Each end of a drone's hollow, folded wing has to be closed against grass, rain and crushing. The same part should serve left and right.
- Datum: leading edge and wing underside, x forward, z up, in mm.
- Skin: 3 thick. Its inner face is flat at z = 3 below. Above, it runs from a nose of radius 7 about (−10, 10) through (−41, 31) and (−132, 45), down to z = 8 at x = −329.
- The lower skin has two notches in its end edge, 18.2 long and 3 deep, centred at x = −80 and −165.
- The spar and a spacer strip, which fills the room between the skins from x = −321 to −329, stop 3 short of the wing's end, and are there to glue to.
- Nothing may stand out beyond the end of the skin.
- Light, and placed without measuring. 2,400 a year.

The spar stops 3 mm short, so a plate of 3 mm foam-core board closes the wing exactly flush. It sits inside the skin instead of capping it: the skin's edge then protects the joint, and the rib holds the skin's shape where it is easiest to crush.

It is one solid plate, 347 mm long and up to 42 high, without holes, since it has to keep out rain and grass. The spacer strip shuts off the wedge behind it from the rest of the wing, but a rib that ended at the strip's rear edge, x = −329, would leave the wedge's own end, 26 mm long and up to 5 mm high, open to rain and grass. So the rib runs on past the end of the strip to x = −350, where only 1 mm of room is left between the skins. A thinner point would crumple, so the last 5 mm are filled with low-temperature hot-melt glue, 3 mm deep and flush with the skin's end, before the wing flies.

Two tabs, 18 mm long, drop 3 mm into the notches in the lower skin and end level with its underside. Together they fix the rib's place along the chord and its angle.

A flat plate has no hand, so one die makes both ends.

The model, in FreeCAD:

```python
"""Tip rib, drawn flat: y here is the brief's z, and the thickness runs along z."""

import math
import FreeCAD as App
import Part
from FreeCAD import Vector

SKIN = 3  # the board of the wing's skin and of this rib
CHORD = 370  # to the hinge line
NOSE_R, NOSE_SLOPE = 10, 24
CREASE_X = -40
CREST_X, CREST_H = -132, 48
LAP, LAP_GLUE = 15, 0.2  # the skins are glued face to face along the trailing edge
EDGE_H = 2 * SKIN + LAP_GLUE
NOSE_CORNER = NOSE_R / math.tan(math.radians(NOSE_SLOPE / 2)) - NOSE_R
CREASE_H = (NOSE_CORNER - CREASE_X) * math.tan(math.radians(NOSE_SLOPE))
AEROFOIL = [(-CHORD, 0), (NOSE_CORNER, 0), (CREASE_X, CREASE_H), (CREST_X, CREST_H), (LAP - CHORD, EDGE_H), (-CHORD, EDGE_H)]
AEROFOIL_RADII = [NOSE_R - SKIN, SKIN, SKIN, SKIN]
TIP_TAB, TIP_TAB_XS = 18, (-80, -165)  # the tip ribs close the wing flush, and key into the lower skin
RIB_END_X = -350  # behind the spacer strip, where the skins are 1 apart; glue fills the last 5


def level(line, x):
    """The second coordinate of a polyline at x."""
    (x0, y0), (x1, y1) = next(((a, b) for a, b in zip(line, line[1:]) if min(a[0], b[0]) <= x <= max(a[0], b[0])), line[-2:])
    return y0 + (y1 - y0) * (x - x0) / (x1 - x0)


def headings(line):
    return [math.atan2(b[1] - a[1], b[0] - a[0]) for a, b in zip(line, line[1:])]


def turns(line):
    """The angle of each fold, positive to the left."""
    ways = headings(line)
    return [math.remainder(b - a, math.tau) for a, b in zip(ways, ways[1:])]


def inset(line, depth):
    """A polyline moved to its left."""
    ways, bends = headings(line), [0, *turns(line), 0]
    return [(x - depth * math.sin(w + t / 2) / math.cos(t / 2), y + depth * math.cos(w + t / 2) / math.cos(t / 2)) for (x, y), w, t in zip(line, [ways[0], *ways], bends)]


# the wing's section inside the skin, as far back as the rib's end
line = [(RIB_END_X, 0), *AEROFOIL[1:4], (RIB_END_X, level(AEROFOIL[2:], RIB_END_X))]
points = [Vector(x, y, 0) for x, y in inset(line, SKIN)]
section = Part.Face(Part.makePolygon(points + points[:1]))
part = section.extrude(Vector(0, 0, SKIN))

for corner, radius in zip(points[1:-1], AEROFOIL_RADII):
    middle = corner + Vector(0, 0, SKIN / 2)
    part = part.makeFillet(radius, [e for e in part.Edges if e.CenterOfMass.distanceToPoint(middle) < 0.01])

tabs = [Part.makeBox(TIP_TAB, 2 * SKIN, SKIN, Vector(x - TIP_TAB / 2, 0, 0)) for x in TIP_TAB_XS]

result = part.multiFuse(tabs).removeSplitter()
Part.show(result)
```
